A robot's upper arm is a hollow link, open at the back, with a drive belt and air hoses inside. It needs a cover that a fitter can take off on site.

Interfaces, from the shoulder axis and the link's back face:

- The link is 140 mm wide with round ends, 450 mm between their centres. Its side walls are 4 mm thick, and lugs can be added inside them.
- Round the shoulder, a disc of 140 mm already closes the link.
- The fixed beam's front is 8 mm behind the link's back face, and the arm swings past it.
- Four hose unions, 8 mm across, lie in open slots 100 mm up. Their backs are 0.25 mm below the back face, and only the cover keeps them in.
- Expect oil mist, and knocks during transport.
- 150 a year.

The swing past the beam leaves 8 mm for cover and screw heads together. A 2 mm sheet with M3 button heads takes 3.7 mm, so more than 4 mm stays free.

The lid is a flat 5052 blank, laser-cut and powder-coated to match the arm. Being flat, it lies straight over the unions and holds each one in its slot with 0.25 mm of play, so they need no clips of their own.

The outline follows the link, 0.3 mm inside its edge so that nothing catches. At the shoulder it ends in a hollow curve of 70.5 mm radius, which leaves 0.5 mm to the disc. The lid comes off without touching the shoulder.

Ten screws hold it: four along each side at 96 mm pitch and two round the elbow end. They go into lugs inside the walls.

CAD program (OpenSCAD, mm):

```openscad
// Link lid. x = 0 is the beam's front, so the link's back face lies at x = 8; z runs along the link from the shoulder axis.

$fn = 96;

LINK_L = 450;
LINK_R = 70;
LINK_BACK = 8;
LID_T = 2;
M3_CLEAR = 3.4;
ROUND_FN = 360;

function arm(r, angle, centre = [0, 0]) = centre + r * [cos(angle), sin(angle)];

LID_SCREWS = concat(
    [for (s = [-1, 1], z = [84, 180, 276, 372]) [s * 63, z]],
    [for (a = [45, 135]) arm(130 / 2, a, [0, LINK_L])]
);

module slot(length, r) {
    hull()
        for (y = [0, length])
            translate([0, y])
                circle(r, $fn = ROUND_FN);
}

module lid_profile() {
    difference() {
        slot(LINK_L, LINK_R - 0.3);
        translate([-LINK_R, 30 - 2 * LINK_R])
            square(2 * LINK_R);
        circle(LINK_R + 0.5, $fn = ROUND_FN);
        for (spot = LID_SCREWS)
            translate(spot)
                circle(d = M3_CLEAR);
    }
}

module lid() {
    translate([LINK_BACK - LID_T, 0, 0])
        rotate([90, 0, 90])
            linear_extrude(LID_T)
                lid_profile();
}

lid();
```
